In a small belt drive, an idler wheel turns on two 685 bearings (5 bore, 11 outside, 5 wide each) stacked on an M5 screw, and one of these parts goes at each end of the stack, between bearing and base plate and between bearing and screw head. Only the inner ring, about 6.9 mm across its shoulder, may be touched; the wheel's rim reaches 1 mm past the bearings at both ends and must clear plate and head by at least 1 mm, and its lower lip has a bore of 9 mm. The screw is tightened to 2 N m, about 2 kN, the place is damp, and 1,800 are needed a year.

Length comes first. The rim stands 1 mm past the bearings, so a spacer 2.5 mm long leaves 1.5 mm between the turning rim and whatever is fixed.

The outside is 6.8 mm, just under the inner ring's 6.9, so it clamps that ring and never touches the outer one. It also passes through the wheel's 9 mm lip with 1.1 mm all round. The bore of 5.1 mm slips over the screw and keeps the spacer central.

That leaves a ring of π/4 × (6.8² − 5.1²) = 15.9 mm². Under 2 kN it carries 126 MPa, which stainless steel stands and a plastic spacer would not.

303 is chosen because it turns freely and resists the damp. The piece is turned from bar with both ends faced, since ends out of parallel would tilt the bearings. Tumbling takes off the burrs.

CAD program (build123d, mm):

```python
"""Idler spacer."""

from build123d import *

IDLER_SPACER = 2.5
SPACER_BORE = 5.1


def turned(points, mode=Mode.ADD, at=Plane.XY):
    """A profile of (diameter, height), revolved about the z of a plane."""
    with BuildSketch(Plane(at.origin, at.x_dir, -at.y_dir)) as profile:
        Polygon(*((d / 2, z) for d, z in points), align=None)
    revolve(profile.sketch, Axis(at.origin, at.z_dir), mode=mode)


with BuildPart() as spacer:
    turned([(SPACER_BORE, 0), (6.8, 0), (6.8, IDLER_SPACER), (SPACER_BORE, IDLER_SPACER)])

result = spacer.part
```
